- Seals a removable steel panel against the rear wall of a robot's electronics bay. The bay must reach IP52.
- Datum: x from the robot's middle, z from the floor.
- Wall opening: x ±178, z 96 to 254, corners of 10 mm.
- Panel: x ±202, z 75 to 276, corners of 5 mm.
- Ten screws pass between the two: (0 and ±150, 266), (±192, 200), (±192, 130), (0 and ±150, 84). Their M5 threads go right through the wall into the bay, and are fitted with medium thread locker.
- Round each screw sits a steel ring, 9 outside and 1.6 high, which sets the gap. The rings must not fall out when the panel is off.
- The panel comes off for service and goes back on the same seal.
- 600 a year.

The rings fix the gap at 1.6 mm, so the foam starts at 2.4 and is squeezed by a third all round, however hard the screws are tightened. It is EPDM foam with adhesive on one face. It stays on the wall when the panel comes off.

The frame follows the panel outside and the opening inside, which leaves a band 21 to 24 mm wide. The ten holes are 8.6 mm for 9 mm rings, so the foam grips the rings and keeps them in place. Between each hole and the opening at least 7.7 mm of foam runs on unbroken. Water that gets in through the panel's screw holes therefore still meets a seal on its way to the opening. The foam can't stop water that follows a thread through the wall. The thread locker does that, so all ten screws need fresh locker each time the panel goes back on.

Flat foam with plain holes is die cut in one stroke.

The part in FreeCAD (millimetres):

```python
"""Panel gasket, drawn flat: y is the brief's height z from the floor, and z is the foam's thickness."""

import FreeCAD as App
import Part
from FreeCAD import Vector

GASKET_FREE = 2.4
SPACER_HOLE = 8.6
PANEL_SCREWS = [(-150, 266), (0, 266), (150, 266), (-192, 200), (192, 200), (-192, 130), (192, 130), (-150, 84), (0, 84), (150, 84)]


def span(half, middle=0):
    return middle - half, middle + half


def plate(outline, t, drilled=None):
    """A flat piece; drilled gives the centres of its holes by diameter."""
    xs, ys, r = outline
    part = Part.makeBox(xs[1] - xs[0], ys[1] - ys[0], t, Vector(xs[0], ys[0], 0))
    corners = [e for e in part.Edges if e.BoundBox.ZLength > t / 2]
    part = part.makeFillet(r, corners)
    for d, centres in (drilled or {}).items():
        part = part.cut([Part.makeCylinder(d / 2, t, Vector(x, y, 0)) for x, y in centres])
    return part


PANEL_OUTLINE = (span(202), (75, 276), 5)
PANEL_WINDOW = (span(178), (96, 254), 10)

part = plate(PANEL_OUTLINE, GASKET_FREE, {SPACER_HOLE: PANEL_SCREWS})
part = part.cut(plate(PANEL_WINDOW, GASKET_FREE))

result = part
Part.show(result)
```
